In a table's storage latch, a hook lever and its return spring turn on one permanent pin between two sheet-metal cheeks.

The cheeks are 1.5 mm steel, 14.5 mm apart inside. Their holes will be made to suit your pin. The lever is 3 mm thick with a 7.4 mm hole, and runs 5.4 mm off the middle, near one cheek. The spring's coil fills the rest of the width; its bore is 8.4 mm and shrinks by about 0.2 mm when wound.

The lever swings 35 degrees and must never bind, so fixing the pin must not squeeze the cheeks together. A pull on the latched top puts about 200 N on the pin, at the lever. The latch is outdoors and gets no oil. We need 20,000 a year.

Fixing the pin without squeezing the cheeks calls for a shoulder. The rivet has a 7 mm shoulder, 16 mm long: one cheek's 1.5 mm plus the 14.5 mm gap. It enters through the first cheek and stops against the inside of the second. Only a 4.5 mm tail goes through that one and is set outside it, so the force of setting clamps a single sheet.

The 7 mm diameter leaves 0.4 mm of play in the lever's hole, and still more than 1 mm in the coil when it is wound.

With the lever near the tail's cheek, that end takes about 170 of the 200 N. On the tail's 15.9 mm² this is 11 MPa in shear.

The head is 10.5 mm across and 2 mm high, and the set end 7.5 mm across. The rivet is cold headed in C10C, which is soft enough to set, and zinc plated.

The model, in FreeCAD:

```python
"""Lever rivet."""

import FreeCAD as App
import Part
from FreeCAD import Vector

RIVET_HEAD_D, RIVET_SET_D, RIVET_HEAD_H, RIVET_R = 10.5, 7.5, 2, 1.5
RIVET_TAIL_D = 4.5
LATCH_T = 1.5
LATCH_GAP = 14.5
LEVER_PIN_D = 7
LEVER_RIVET = (LEVER_PIN_D, LATCH_T + LATCH_GAP, LATCH_T)


def rivet_section(d, shoulder, tail):
    return [(0, -shoulder - tail - RIVET_HEAD_H), (RIVET_SET_D / 2, -shoulder - tail - RIVET_HEAD_H),
            (RIVET_SET_D / 2, -shoulder - tail), (RIVET_TAIL_D / 2, -shoulder - tail), (RIVET_TAIL_D / 2, -shoulder),
            (d / 2, -shoulder), (d / 2, 0), (RIVET_HEAD_D / 2, 0), (RIVET_HEAD_D / 2, RIVET_HEAD_H),
            (0, RIVET_HEAD_H)]


def shoulder_rivet(d, shoulder, sheet):
    points = [Vector(x, 0, z) for x, z in rivet_section(d, shoulder, sheet)]
    section = Part.Face(Part.makePolygon(points + points[:1]))
    rivet = section.revolve(Vector(0, 0, 0), Vector(0, 0, 1), 360)
    ends = (points[0].z, points[-1].z)
    rims = [e for e in rivet.Edges if any(abs(e.CenterOfMass.z - z) < 1e-4 for z in ends)]
    return rivet.makeFillet(RIVET_R, rims)


result = shoulder_rivet(*LEVER_RIVET)
Part.show(result)
```
